This is the end plate by which the cleaning housing joins the blast chamber; 20 a year. Dimensions are from the conveyor's centre line and the shop floor.

The housing's walls are 2,400 mm apart outside and its roof is at 3,650. Its hopper slopes at 33° into a trough of 175 mm radius about the conveying screw's axis, 10 mm below the floor. The screw is 320 mm across.

The chamber's end plate has an opening 2,200 mm wide, up to 2,040, that follows the hopper below. Its M16 threads are 1,235 mm out on both sides, at heights 920 to 1,880 in steps of 240. Its 25 mm shackle holes are 1,232.5 mm out at 2,100. The joint is also seam-welded on site, round the opening and under the hopper.

Grates in this housing, their tops at 238, keep scrap over 14 mm off the screw. In the chamber a ridged canopy does so, 293 high at its peak and 114 mm wide at grate level. Scrap must not get round their ends.

The plate has three jobs: close the end of a tall housing, bolt to the chamber, and keep scrap from slipping past the grates. It is flat, so I laser-cut it from 6 mm S235 with every hole in the same cut. 

The opening matches the chamber's. Above it the plate runs on to the roof at 3,650 mm.

From 850 mm up, a flange stands 65 mm outside each wall. It has five 17.5 mm holes for M16 and one for a shackle. Under the hopper the plate reaches 35 mm beyond the inner face, which gives the site weld an edge to run along.

The bottom of the V is left filled up to 238 mm, level with the grates, with a tongue in the middle that covers the canopy's end. Only a 348 mm hole remains for the screw. The gap round it is 14 mm, no wider than what the grates let through.

The model, in CadQuery:

```python
"""Cleaner front."""

from math import cos, radians, sin, tan
import cadquery as cq

CLEAR = {6: 6.6, 8: 9, 10: 11, 12: 13.5, 16: 17.5, 20: 22}  # ISO 273 clearance holes
HALF_WIDTH = 1200
WALL_T = 6
HOPPER_T = 5
CLEANER_TOP = 3650
OPENING_HALF, OPENING_TOP = 1100, 2040
HOPPER_SLOPE, TROUGH_R, SCREW_Z = 33, 175, -10
HOPPER_APEX = SCREW_Z - TROUGH_R / cos(radians(HOPPER_SLOPE))
JOINT_FLANGE, JOINT_FLANGE_LOW, HOPPER_RIM = 65, 850, 35
JOINT_BOLTS = [(s * (HALF_WIDTH + 35), z) for s in (-1, 1) for z in range(920, 1881, 240)]
SHACKLE_HOLE, SHACKLE_Z = 25, 2100  # in the flanges between the housings
GRATE_Z = 230
GRATE_T = 8
BULKHEAD_PEAK = (70, 340)
SIDES = (-1, 1)


def hopper_z(y, out=0):
    """Height of the hopper's inner face at y, or of a face that lies out from it."""
    return HOPPER_APEX + abs(y) * tan(radians(HOPPER_SLOPE)) - out / cos(radians(HOPPER_SLOPE))


def hopper_y(z):
    return (z - HOPPER_APEX) / tan(radians(HOPPER_SLOPE))


def hopper_line(half, out=0):
    """The hopper's V from +half to -half."""
    r = TROUGH_R + out
    y, z = r * sin(radians(HOPPER_SLOPE)), SCREW_Z - r * cos(radians(HOPPER_SLOPE))
    return (
        cq.Workplane("YZ")
        .moveTo(half, hopper_z(half, out))
        .lineTo(y, z)
        .threePointArc((0, SCREW_Z - r), (-y, z))
        .lineTo(-half, hopper_z(half, out))
    )


def end_wall():
    """An end plate from x = 0 to WALL_T. It is a flange between two housings, and the hopper runs through it."""
    flange = HALF_WIDTH + JOINT_FLANGE
    opening = (
        hopper_line(OPENING_HALF)
        .lineTo(-OPENING_HALF, OPENING_TOP)
        .lineTo(OPENING_HALF, OPENING_TOP)
        .close()
        .extrude(WALL_T)
        .edges("|X and >Z")
        .fillet(10)
    )
    return (
        hopper_line(HALF_WIDTH, HOPPER_RIM)
        .lineTo(-HALF_WIDTH, JOINT_FLANGE_LOW)
        .lineTo(-flange, JOINT_FLANGE_LOW)
        .lineTo(-flange, CLEANER_TOP)
        .lineTo(flange, CLEANER_TOP)
        .lineTo(flange, JOINT_FLANGE_LOW)
        .lineTo(HALF_WIDTH, JOINT_FLANGE_LOW)
        .close()
        .extrude(WALL_T)
        .cut(opening)
        .pushPoints(JOINT_BOLTS)
        .circle(CLEAR[16] / 2)
        .cutBlind(WALL_T)
        .pushPoints([(s * (HALF_WIDTH + JOINT_FLANGE / 2), SHACKLE_Z) for s in SIDES])
        .circle(SHACKLE_HOLE / 2)
        .cutBlind(WALL_T)
    )


def bulkhead():
    """It shuts the hopper under the grates and the canopy's end"""
    top, (half, peak) = GRATE_Z + GRATE_T, BULKHEAD_PEAK
    edge = hopper_y(top)
    return (
        hopper_line(edge, HOPPER_T)
        .lineTo(-edge, top)
        .lineTo(-half, top)
        .lineTo(0, peak)
        .lineTo(half, top)
        .lineTo(edge, top)
        .close()
        .extrude(WALL_T)
        .edges("|X and >Z")
        .fillet(30)
    )


# only the screw's way stays open
screw_way = cq.Workplane("YZ").center(0, SCREW_Z).circle(TROUGH_R - 1).extrude(WALL_T)

result = end_wall().union(bulkhead()).cut(screw_way)
```
